Background: a round air nipper is held in a bracket so that it can be rolled, slid and turned by hand, then locked. This part holds the nipper and plugs into the bracket's knuckle. Datum: the nipper's axis.

Requirements:
- Hold a barrel 44.94 mm in diameter and 0.5 kg in mass at 3 g, about 15 N. The barrel has no shoulder, and its straight length is 72 mm.
- One M4 x 16 cap screw, tightened to 2 N·m (2.5 kN), locks and frees it.
- The knuckle lies below. Its top face is 38 mm from the datum, and its 14 mm bore runs 24 mm down, square to the nipper's axis. The knuckle pinches whatever stands in the bore.
- An M6 screw crosses that bore 50 mm below the datum, with its axis 9 mm from the bore's axis. With the screw loosened but in place, this part must turn freely and not fall out.
- 1,200 a year.

A split clamp in one piece does both jobs. It is milled and bored from 6061-T6 plate, 20 mm wide, with a 45 mm bore; the 1.5 mm slit is cut last, so that the bore is finished while the ring is still closed.

The M4 screw crosses the slit 27 mm above the nipper's axis. That is midway between the bore and the flat crest at 31.5 mm, and leaves 2.5 mm of wall on each side of the thread. Its head sits in an 8 mm counterbore. The clamp holds at least 2 × 0.15 × 2.5 kN = 750 N against 15 N.

Below, a 19 mm lug ends on the knuckle's top face, and a 13.94 mm spigot goes 22 mm into its bore. The M6 screw cuts 1 mm into the spigot's outline. A groove 5 mm wide with an 11.6 mm root makes room for it all round, so the loosened ring turns but stays in.

The model, in build123d:

```python
"""Ring."""

from build123d import *

BREAK = 0.5  # lead-in of bores and spigots
SLIT = 1.5
CLAMP_PLAY = 0.06  # play of clamped shafts; anodising takes a third of it
M4 = 4
M5 = 5
M6 = 6
CLEARANCE = {M4: 4.5, M5: 5.5, M6: 6.4}
HEAD_RADIUS = 12
LUG_OFFSET = 9
RING_WIDTH, RING_RISE = 20, 50
RING_TOP, RING_BOTTOM, RING_SIDE = 31.5, -28, 27.5
RING_FACETS = [(12, RING_BOTTOM), (RING_SIDE, -11), (RING_SIDE, 11), (7, RING_TOP)]
RING_SCREW, RING_SCREW_SEAT, RING_COUNTERBORE = M4, 8, 8  # DIN 974 counterbore
RING_SCREW_HEIGHT = 27  # midway between bore and crest, with 2.5 of wall to each
LUG, LUG_END = 19, HEAD_RADIUS - RING_RISE
SPIGOT, SPIGOT_END = 14, LUG_END - 22
SPIGOT_GROOVE, SPIGOT_ROOT = 5, 2 * LUG_OFFSET - CLEARANCE[M6]  # the knuckle's M6 screw lies 1 deep in it and keeps the loosened ring
BARREL = 45
BASE = (Align.CENTER, Align.CENTER, Align.MIN)
HANG = (Align.CENTER, Align.CENTER, Align.MAX)


def facing(origin, normal):
    """The place of a hole's mouth on a face that looks along normal."""
    return Plane(origin=origin, z_dir=normal).location


def rims(part, diameter):
    """The circular edges of that diameter."""
    return part.edges().filter_by(GeomType.CIRCLE).filter_by(lambda e: abs(2 * e.radius - diameter) < 1e-4)


def ring_outline():
    with BuildSketch() as outline:
        Polygon(*RING_FACETS, *[(-y, z) for y, z in RING_FACETS[::-1]], align=None)
    return outline.sketch


with BuildPart() as ring:
    extrude(Plane.YZ * ring_outline(), RING_WIDTH / 2, both=True)
    with Locations(Plane.YZ):
        Hole(BARREL / 2)  # 45 H8, for the nipper's barrel
    chamfer(rims(ring, BARREL), BREAK)
    with Locations((0, 0, LUG_END)):
        Cylinder(LUG / 2, RING_BOTTOM - LUG_END, align=BASE)
        Cylinder((SPIGOT - CLAMP_PLAY) / 2, LUG_END - SPIGOT_END, align=HANG)
    chamfer(ring.edges().group_by(Axis.Z)[0], BREAK)
    with BuildSketch(Plane.XY.offset(-RING_RISE)):
        Circle(SPIGOT / 2)
        Circle(SPIGOT_ROOT / 2, mode=Mode.SUBTRACT)
    extrude(amount=SPIGOT_GROOVE / 2, both=True, mode=Mode.SUBTRACT)
    Box(RING_WIDTH, SLIT, RING_TOP, align=BASE, mode=Mode.SUBTRACT)
    with Locations(facing((0, 0, RING_SCREW_HEIGHT), (0, -1, 0))):
        Cylinder(RING_SCREW / 2, RING_SIDE, align=HANG, mode=Mode.SUBTRACT)
        Cylinder(CLEARANCE[RING_SCREW] / 2, RING_SIDE, align=BASE, mode=Mode.SUBTRACT)
        with Locations((0, 0, RING_SCREW_SEAT)):
            Cylinder(RING_COUNTERBORE / 2, RING_SIDE, align=BASE, mode=Mode.SUBTRACT)

result = ring.part
```
